The liquid tank of a spraying drone hangs between four legs, and one of these parts ties it to each leg. Quantity: 2,000 a year.

The leg is a plain 18 mm aluminium tube. The tank offers a steel insert with a flat face, 13 mm across, parallel to the leg and 12 mm from its axis. Its M6 thread is 12.5 mm deep and lies 20 mm to one side of the leg's axis.

Tank, liquid, battery and pump weigh about 16 kg. At twice that in a hard landing on one side, two of these parts may carry it all: 157 N each, mostly along the leg. No hole may be drilled in the leg here, and the height must be adjustable while fitting. The tank has to come off with one hex key. Chemicals, mud and vibration.

The leg can't be drilled, so the part has to grip it. One M6 screw can do both jobs: close the grip and hold the tank.

The section is a P: a ring round the leg and two lugs beside it. It doesn't change along the leg, so it is extruded in 6063-T6, sawn to 20 mm, drilled and slit. The ring's bore is 18.1 mm and its wall about 3 mm, so its flat back lies 12 mm from the leg's axis, right on the insert's face.

The lugs are 3.5 mm each with a 2.5 mm slit between. Taking up the 0.1 mm of play closes the slit by only about 0.3 mm, so the lugs never meet before the leg is held. A 6.6 mm hole lies 20 mm from the axis.

An M6 x 16 screw reaches 6.5 mm into the insert. Even with the slit fully shut it would stop 3.5 mm short of the thread's floor. Slackened, the clamp slides to its height.

CAD program (FreeCAD, mm):

```python
"""Tank clamp."""

import math

import FreeCAD as App
import Part
from FreeCAD import Vector

CLEAR = {3: 3.4, 4: 4.5, 5: 5.5, 6: 6.6}
LEG_D = 18
LEG_PLAY = 0.1
CLAMP_W = 20
CLAMP_T = 3
CLAMP_LUG_T = 3.5
CLAMP_SLIT = 2.5
CLAMP_REACH = 27
CLAMP_SCREW = 20


def tank_clamp_section():
    """A P round the leg; the flat back at -x lies on the tank's insert."""
    r = LEG_D / 2 + CLAMP_T
    bore = (LEG_D + LEG_PLAY) / 2
    z = -CLAMP_W / 2

    # The slit runs between the two lugs, from the bore to their ends
    slit_left = -r + CLAMP_LUG_T
    slit_right = slit_left + CLAMP_SLIT
    lug_right = slit_right + CLAMP_LUG_T

    back = Vector(-r, 0, z)
    outer_end = Vector(lug_right, math.sqrt(r**2 - lug_right**2), z)
    bore_start = Vector(slit_right, math.sqrt(bore**2 - slit_right**2), z)
    bore_end = Vector(slit_left, math.sqrt(bore**2 - slit_left**2), z)

    outer = Part.Arc(back, Vector(0, -r, z), outer_end).toShape()
    right_lug = Part.makePolygon([
        outer_end,
        Vector(lug_right, CLAMP_REACH, z),
        Vector(slit_right, CLAMP_REACH, z),
        bore_start,
    ])
    inner = Part.Arc(bore_start, Vector(0, -bore, z), bore_end).toShape()
    left_lug = Part.makePolygon([
        bore_end,
        Vector(slit_left, CLAMP_REACH, z),
        Vector(-r, CLAMP_REACH, z),
        back,
    ])
    return Part.Face(Part.Wire([outer] + right_lug.Edges + [inner] + left_lug.Edges))


clamp = tank_clamp_section().extrude(Vector(0, 0, CLAMP_W))
screw_hole = Part.makeCylinder(
    CLEAR[6] / 2, 2 * LEG_D, Vector(-LEG_D, CLAMP_SCREW, 0), Vector(1, 0, 0)
)

result = clamp.cut(screw_hole)
Part.show(result)
```
